- Seals the flat steel lid of a connector box on an industrial robot's base against dust and oil mist.
- Box rim, milled flat: 220 × 150 mm outside with 10 mm corner radii, and 6 mm wide.
- At each corner the rim widens to a 19 mm square land, its inner corner rounded to 8 mm.
- Four M6 lid screws, 99 mm and 64 mm from the box's centre lines, pass through the lands.
- The lid is 6.35 mm thick and may stand 1 to 2.5 mm off the rim when tight.
- It is opened for service and closed again.
- 2,000 a year.

Oil mist rules out natural rubber, so this is NBR sponge sheet. A steel-rule die cuts outline, opening and holes in one stroke, and 2,000 a year do not justify a moulding tool.

The outline copies the rim, because a strip only 6 mm wide has no width to give away. Each screw passes through an 11.5 mm hole in the corner land. The land's inner corner is rounded about that same centre, so 2.25 mm of sponge remains between hole and opening.

The sponge is soft and closed-cell, and 3 mm thick. It is drawn down to 1.6 mm, and the gap stays within the range allowed. Solid sheet, 2 mm thick and squeezed by a fifth to the same gap, would get that squeeze only near the screws. At about 60 Shore A it takes some 2.5 MPa, or 15 N per millimetre of the 6 mm strip. Along the 198 mm between screws, that load on both long sides would bow the steel lid by 0.9 mm, over twice the 0.4 mm of squeeze, so the middle of each long side would hardly seal.

The sponge presses with less than 0.2 MPa, or 1.2 N per millimetre, and bows the lid by less than 0.1 mm. That leaves at least 1.3 mm of its 1.4 mm of squeeze in the middle of each long side. Sponge can't stop the screws, so each hole also takes a small M6 washer, 11 mm across and 1.6 mm thick, for the lid to seat on. The box's designer is asked to add these washers, four to a lid. Left in the lid, the screws carry washers and gasket, so the gasket needs no glue and lifts off with the lid.

The model, in build123d:

```python
"""Lid gasket."""

import math
from collections import namedtuple
from build123d import *

UP = (0, 0, 1)
FRONT = (1, 0, 0)
BACK = (-1, 0, 0)
LEFT = (0, 1, 0)


def on(x=0, y=0, z=0, out=UP, turn=0):
    """A place on a face, with its own z pointing out of that face."""
    return Location(Plane((x, y, z), LEFT if out in (FRONT, BACK) else FRONT, out)) * Rot(0, 0, turn)


def spots(place, points):
    return [place * Pos(*p) for p in points]


def grid(place, wide, high, z=0):
    return spots(place, [(x, y, z) for x in sorted({-wide / 2, wide / 2}) for y in sorted({-high / 2, high / 2})])


PLAN = on()
BED_T = 25.4
BASE = Pos(0, 0, BED_T) * Rot(0, 0, -90)
STOP_HOLE = 11.5  # room for a small M6 washer, 11 across and 1.6 thick, which the lid seats on
PLATE = 6.35
POST_X = -445
BOX_W = 220
BOX_H = 150
BOX_DEEP = 90
BOX_WALL = 6
DATA_BOX, POWER_BOX = on(POST_X, 0, 362, BACK, 180), on(POST_X, 0, 205, BACK, 180)
GASKET_T = 3  # soft closed-cell sponge, as cut
GASKET_SQUEEZE = 1.4  # down to the washers
BOX_LID = on(z=BOX_DEEP + GASKET_T - GASKET_SQUEEZE)
Screws = namedtuple("Screws", "m length grip places frame")
BOX_LID_SET = Screws(6, 16, PLATE, [p for box in (DATA_BOX, POWER_BOX) for p in grid(box * BOX_LID, BOX_W - 22, BOX_H - 22, PLATE)], BASE)
CUT = Mode.SUBTRACT


def outline(corners, place=PLAN):
    """A sketch through corners (u, v) or (u, v, radius)."""
    points, stops = [Vector(*c[:2]) for c in corners], []
    for k, (corner, p) in enumerate(zip(corners, points)):
        if len(corner) < 3 or not corner[2]:
            stops.append([p])
            continue
        a, b = (points[k - 1] - p).normalized(), (points[(k + 1) % len(points)] - p).normalized()
        half = math.acos(a.dot(b)) / 2
        run = corner[2] / math.tan(half)
        stops.append([p + a * run, p + (a + b).normalized() * corner[2] * (1 / math.sin(half) - 1), p + b * run])
    edges = []
    for stop, after in zip(stops, stops[1:] + stops[:1]):
        edges += [Edge.make_three_point_arc(*stop)] if len(stop) == 3 else []
        edges += [Edge.make_line(stop[-1], after[0])] if (stop[-1] - after[0]).length > 1e-6 else []
    return place * Face(Wire(edges))


def box(u0, u1, v0, v1, r=0, r1=None):
    """The corners of a rectangle; r1 is the radius at the u1 end, if it differs."""
    r1 = r if r1 is None else r1
    return [(u0, v0, r), (u1, v0, r1), (u1, v1, r1), (u0, v1, r)]


def centred(wide, high, r=0):
    return box(-wide / 2, wide / 2, -high / 2, high / 2, r)


def each(places):
    return places if isinstance(places, list) else [places]


def pad(places, corners, z0, z1, mode=Mode.ADD):
    """Extrudes an outline from z0 to z1 at each place."""
    for place in each(places):
        extrude(outline(corners, place * Pos(0, 0, z0)), z1 - z0, dir=Plane(place).z_dir, mode=mode)


def boss(places, d, z0, z1, mode=Mode.ADD):
    """A cylinder from z0 to z1 at each place."""
    with Locations(*[place * Pos(0, 0, (z0 + z1) / 2) for place in each(places)]):
        Cylinder(d / 2, abs(z1 - z0), mode=mode)


def some(screws, first, last):
    return screws._replace(places=screws.places[first:last])


def heads(screws, origin=PLAN):
    return [origin.inverse() * p for p in screws.places]


def mouths(screws, origin=PLAN):
    return [p * Pos(0, 0, -screws.grip) for p in heads(screws, origin)]


def box_inside():
    x, y, post = BOX_W / 2 - BOX_WALL, BOX_H / 2 - BOX_WALL, 13
    quarter = [(x, y - post, 3), (x - post, y - post, 8), (x - post, y, 3)]
    half = quarter + [(-u, v, r) for u, v, r in quarter[::-1]]
    return half + [(-u, -v, r) for u, v, r in half]


with BuildPart() as part:
    pad(PLAN, centred(BOX_W, BOX_H, 10), 0, GASKET_T)
    pad(PLAN, box_inside(), 0, GASKET_T, CUT)
    boss(mouths(some(BOX_LID_SET, 0, 4), DATA_BOX * BOX_LID), STOP_HOLE, 0, GASKET_T, CUT)

result = part.part
```
